Close the two open ends of a robot arm's main tube, to keep flour dust and damp out. The tube is mild steel, 125 x 100 mm outside with a 6 mm wall and 10 mm outer corners, cut square. The closure is welded on before the arm is painted and carries no load worth counting. Nothing may stand out past the tube's sides, because thick steel cheeks lie flat against the two that are 125 mm apart. Two per arm, 300 a year.

With no load to carry, the weld decides the size. A lid as large as the tube would leave no corner for a fillet, and the bead would stand out under the cheeks. I make it 2 mm smaller all round, 121 x 96 mm with 8 mm corners. It then overlaps the 6 mm wall by 4 mm and leaves an even 2 mm ledge for the bead.

It is laser-cut from 4 mm S235, the same steel as the tube, and needs no other work before it is welded on.

A 6 mm hole in the middle lets hot air out while the second lid is welded. In a sealed tube that air would blow through the last of the bead. Left open, the hole misses the brief: it lets in damp, and flour dust too, because the lid at the tube's upper end faces upward in most of the arm's positions and dust settles on it. So I have the holes in both lids filled with polyurethane sealant, through the full 4 mm, once the arm is painted and its paint is dry. The model below shows the lid as it is cut, with the hole that the welding needs.

The part in CadQuery (millimetres):

```python
"""Tube lid."""

import cadquery as cq

TUBE_W, FRONT_TUBE_H, TUBE_R = 125, 100, 10
LID_T = 4

h, w = FRONT_TUBE_H / 2 - 2, TUBE_W / 2 - 2

# The hole lets hot air out during welding, and is filled with polyurethane sealant after painting
result = (
    cq.Workplane("XY")
    .box(2 * h, 2 * w, LID_T, centered=(True, True, False))
    .edges("|Z")
    .fillet(TUBE_R - 2)
    .faces(">Z")
    .workplane(origin=(0, 0, LID_T))
    .hole(6)
)
```
